- Guides and stops the safety contact of an air nailer, just in front of the trigger.
- Datum: centre of its 3 mm cross pin; x toward the trigger, z up.
- Housing slot: 18.4 mm wide, front wall at x -3, with side grooves that leave radius 6.3 free round the pin.
- Contact tongue: steel, 13 mm wide, x 1.8 to 4.1, sliding 9 mm upward. Its two ears reach 17.2 mm across, with undersides at z 9.15 at rest. A spring slams them down after each shot, about 95 N (estimate).
- A lever toe, 6 mm wide, swings through the middle above z 1.
- At rest the trigger's two side walls, 6.6 to 8.9 mm from the middle, lean on the block at x 7, z 11.4 to 13.7.
- Sawdust, oil, no greasing. 8,000 a year.

Steel slides here without grease and strikes at every shot, so I mould the block in acetal. The ears land on some 8 mm² of it, and 95 N gives about 12 MPa, which it takes easily.

The block is a channel, 18 mm wide. Its two cheeks, a little over 2 mm thick, guide the tongue in a 13.4 mm way, and their tops at z 9.2 stop the ears. A 2.75 mm rear wall joins them and rises as two posts to z 13.7 for the trigger to lean on. Between the posts a gap 9 mm wide leaves the lever's toe free.

The pin lies close to the slot's front wall, where a square block would leave little plastic before the hole. Round lugs of 6 mm radius reach into the housing's grooves and keep 4.5 mm of acetal round the pin.

The part in CadQuery (millimetres):

```python
"""Guide block. Its cheeks stop the contact element, its two posts the trigger; the trip lever's toe swings between them.

Drawn in the whole nailer's frame, x toward the trigger and z up: the cross pin's centre, the brief's datum, is at x 44.5, y 0, z 168.8.
"""

import cadquery as cq

BLOCK_PIN = (44.5, 168.8)
BLOCK_LUG = 6  # radius of the guide block's lugs round their pin
SLOT_FRONT = 41.5
SEAR_Z = 169.9
BLOCK_TOP = 178

BLOCK_BACK, BLOCK_SLOT, BLOCK_WALL = 51.5, 6.7, 2.75

front = BLOCK_PIN[0] - BLOCK_LUG - 1
pin_origin = (BLOCK_PIN[0], 0, BLOCK_PIN[1])

# Side outline: a straight front with the round lugs standing out of it
profile = (
    cq.Workplane("XY", origin=(SLOT_FRONT + 0.2, 0, 170))
    .box(60 - SLOT_FRONT - 0.2, 20, 40, centered=(False, True, True))
    .union(cq.Workplane("XZ", origin=pin_origin).circle(BLOCK_LUG).extrude(10, both=True))
)

# Body and back wall, both narrowing forwards from the back
body = (
    cq.Workplane("ZY", origin=(BLOCK_BACK, 0, (160 + BLOCK_TOP) / 2))
    .rect(BLOCK_TOP - 160, 18)
    .extrude(BLOCK_BACK - front, taper=0.5)
    .intersect(profile)
)
wall = (
    cq.Workplane("ZY", origin=(BLOCK_BACK, 0, (170 + 182.5) / 2))
    .rect(182.5 - 170, 18)
    .extrude(BLOCK_WALL, taper=0.5)
)

# Slot between the cheeks, narrowing towards the back wall
slot = (
    cq.Workplane("YZ", origin=(front, 0, 170))
    .rect(2 * (BLOCK_SLOT + 0.13), 40)
    .extrude(BLOCK_BACK - BLOCK_WALL - front, taper=0.6)
)

# Gap between the two posts
gap_bottom = SEAR_Z - 0.6
gap = (
    cq.Workplane("YZ", origin=(BLOCK_BACK - BLOCK_WALL, 0, (gap_bottom + 190) / 2))
    .placeSketch(cq.Sketch().rect(9, 190 - gap_bottom).vertices().fillet(1))
    .extrude(BLOCK_WALL, taper=1)
)

pin_hole = cq.Workplane("XZ", origin=pin_origin).circle(3 / 2).extrude(10, both=True)

result = body.union(wall).cut(slot).cut(gap).cut(pin_hole)
```
